Dirt along skirting boards has to be swept toward a robot vacuum's rollers. This hub holds the bristles that do it. Heights are in mm from the floor, distances from the brush's upright axis.

- The robot's side is 58 away; bristles should reach at least 10 beyond it. The nearest roller end is about 63 away.
- Bristles: bought flat nylon fans, 52 long and 18 wide at the tip, with a root 2.8 x 1.6. They slope from height 6.4 at the root to the floor.
- Drive: a 4.2 mm square shaft that points down, from height 10.4 to 6.6, with a 2.2 screw up its middle; screw head 4.2 across.
- Robot's underside: 9 high, and 11 within a radius of 11. A loose felt seal, 12 across, lies round the shaft from height 10.5 to 11.2; the hub's top keeps it there.
- 200 rpm, anticlockwise seen from above, 0.045 N m, 0.12 when jammed. It strikes chair legs and cables all day.
- 300,000 a year; owners replace it.

Since it hits chair legs all day, the hub should give way and not snap. TPU does that, and it can be moulded straight round the bristle roots, so nothing is glued or clamped.

Three arms set their fans 27 mm from the axis, swept back 40 degrees. The outer corner of a fan then reaches 73.6 mm: 15.6 mm past the robot's side, and in under the rollers' end. The sweep lets the bristles trail off an obstacle.

The arms are 4 mm wide and 3.6 mm thick, and widen to 5.4 mm round the roots. Their tops lie at height 8.2, which leaves 0.8 mm under the robot.

The hub is 19 mm across. A square socket with 0.06 mm of play takes the torque, and the screw only holds the hub on. Its head sits in a 5 mm recess, clear of the floor. A ring-shaped hollow in the top keeps the walls even.

The model, in CadQuery:

```python
"""Side brush."""

import math
import cadquery as cq

DRAFT = 1
STEEP = 0.55  # draft of the square socket
SMALL_CLEAR = 2.4
BRUSH_ARM = 27
TUFT_SWEEP = -40
FLOOR_Z = 11
SIDE_SQUARE = 4.2

TOP_Z = FLOOR_Z - 0.6


def turned(profile):
    """A solid of revolution about z from (radius, z) points."""
    return cq.Workplane("XZ").polyline(profile).close().revolve(360, (0, 0), (0, 1))


def at_tip(shape, angle):
    """Moves a shape, whose x runs from the arm's tip, to the arm at the given angle."""
    return (
        shape.rotate((0, 0, 0), (0, 0, 1), TUFT_SWEEP)
        .translate((BRUSH_ARM, 0, 0))
        .rotate((0, 0, 0), (0, 0, 1), angle)
    )


def make_tuft_root():
    """The root of a flat fan of nylon bristles that slopes down to the floor; x runs from the arm's tip."""
    edge = [(-4, 1.4), (1, 1.4), (18, 3.9)]
    fan = cq.Workplane("XY").polyline(edge + [(x, -y) for x, y in reversed(edge)]).close().extrude(8)
    slope = (
        cq.Workplane("XZ")
        .polyline([(-4, 5.6), (1, 5.6), (20, 2.9), (20, 4.2), (1, 7.2), (-4, 7.2)])
        .close()
        .extrude(10, both=True)
    )
    return fan.intersect(slope)


def make_side_brush():
    """Moulded over the roots of its three tufts."""
    slope = math.tan(math.radians(DRAFT))
    hub = turned([(0, 3.4), (9.5, 3.4), (9.5, 6.4), (9.5 - (TOP_Z - 6.4) * slope, TOP_Z), (0, TOP_Z)])

    # arms
    arm = cq.Workplane("XY", origin=(BRUSH_ARM / 2 + 2, 0, 4.6)).slot2D(BRUSH_ARM - 6, 4).extrude(3.6)
    holder = cq.Workplane("XY", origin=(-1.6, 0, 4.6)).slot2D(9, 5.4).extrude(3.6)
    for a in (0, 120, 240):
        hub = hub.union(arm.rotate((0, 0, 0), (0, 0, 1), a)).union(at_tip(holder, a))

    # ring pocket around the socket
    shift = (TOP_Z - 5.6) * slope
    hub = hub.cut(turned([(4.2, TOP_Z), (7.7, TOP_Z), (7.7 - shift, 5.6), (4.2 + shift, 5.6)]))

    # square socket
    square = cq.Sketch().rect(SIDE_SQUARE + 0.06, SIDE_SQUARE + 0.06).vertices().fillet(0.4)
    socket = cq.Workplane("XY", origin=(0, 0, TOP_Z)).placeSketch(square).extrude(6.6 - TOP_Z, taper=STEEP)
    hub = hub.cut(socket)

    # screw hole and the recess for its head
    hub = hub.cut(cq.Workplane("XY", origin=(0, 0, 3.4)).circle(5 / 2).extrude(1.8))
    hub = hub.cut(cq.Workplane("XY", origin=(0, 0, 3)).circle(SMALL_CLEAR / 2).extrude(4))

    tuft = make_tuft_root()
    for a in (0, 120, 240):
        hub = hub.cut(at_tip(tuft, a))
    return hub


result = make_side_brush()
```
